Design the part that calms the liquid in a spacecraft's propellant tank and steadies the gas pipe in it. The tank is a titanium barrel of 276 mm inner radius, closed by domes after this part is in. The pipe is 12 mm across and 923 mm long, stands on the tank's axis and is fixed only at its foot, 513 mm below the barrel's middle, where this part sits. Launch shakes the full tank, whose liquid stands 80 mm below the pipe's mouth, with 3 g sideways, and the liquid, hydrazine or nitrogen tetroxide, must still flow freely along the tank. There are three tanks in the one craft we build.

Sloshing liquid moves most along the wall, so the baffle is two flat rings there, welded to the barrel and joined by three posts. Each reaches from the barrel in to a radius of 200 mm and closes 1 - (200 / 276)² = 47 % of the section; most of the rest stays open for flow.

At launch the lower ring, at the barrel's middle, does little. The full tank's surface is 410 - 80 = 330 mm above it, and at that depth only e^(-1.84 × 330 / 276) = 11 % of the surface's motion is left; this ring works once the surface comes near the barrel's middle. The upper ring is there for the launch. It sits 220 mm above the middle, so it is 330 - 220 = 110 mm under the full tank's surface, where e^(-1.84 × 110 / 276) = 48 % of the motion is left. The liquid pushes harder there, so this ring is 2 mm thick. It has no spokes. The posts are 220 - 1 = 219 mm long and set its height. They stand near the wall, where the rings are stiffest, and on edge to it, so they hardly narrow the way along the tank.

In the lower ring three spokes, 16 mm wide, carry a 32 mm hub with a 12.6 mm hole. The pipe slides through with 0.3 mm all round, so it can be put in from below after the baffle is welded, and can lengthen freely. Instead of swaying over 923 mm it is now held 513 mm up, with 410 mm free above.

I cut the lower ring by laser from 1 mm and the upper ring and posts from 2 mm titanium grade 2, which welds to the barrel and adds no second metal to the propellant. The rings' outer edges are 0.1 mm under the barrel's radius, for an easy fit before welding. The lower ring is welded in first, with the posts already on it; then the upper ring is laid on the posts and welded to them and to the barrel. So each ring finds its own centre in the barrel.

The part in FreeCAD (millimetres):

```python
"""Tank baffle. Two rings against slosh, joined by posts; the lower has spokes and a hub that steady the standpipe."""

import FreeCAD as App
import Part
from FreeCAD import Vector

TANK_R = 280
TANK_T = 4
BAFFLE_IN = 200
BAFFLE_T = 1
UPPER_AT = 220  # upper ring over the barrel's middle, near the full tank's surface
UPPER_T = 2
POSTS = 3  # between the rings, cut from the upper ring's sheet
POST_W = 16
POST_AT = 260
STANDPIPE_D = 12
STANDPIPE_PLAY = 0.6
SPOKES = 3
SPOKE_W = 16


def ring(z, thickness):
    outer = Part.makeCylinder(TANK_R - TANK_T - 0.1, thickness, Vector(0, 0, z))
    return outer.cut(Part.makeCylinder(BAFFLE_IN, thickness, Vector(0, 0, z)))


def polar(shape, count):
    return [shape.rotated(Vector(0, 0, 0), Vector(0, 0, 1), i * 360 / count) for i in range(count)]


hub = Part.makeCylinder(SPOKE_W, BAFFLE_T)
spoke = Part.makeBox(BAFFLE_IN + SPOKE_W, SPOKE_W, BAFFLE_T, Vector(0, -SPOKE_W / 2, 0))
lower = ring(0, BAFFLE_T).multiFuse([hub] + polar(spoke, SPOKES)).removeSplitter()
lower = lower.cut(Part.makeCylinder((STANDPIPE_D + STANDPIPE_PLAY) / 2, BAFFLE_T))

post = Part.makeBox(
    POST_W, UPPER_T, UPPER_AT - BAFFLE_T, Vector(POST_AT - POST_W / 2, -UPPER_T / 2, BAFFLE_T)
)
upper = ring(UPPER_AT, UPPER_T)

result = lower.multiFuse(polar(post, POSTS) + [upper]).removeSplitter()
Part.show(result)
```
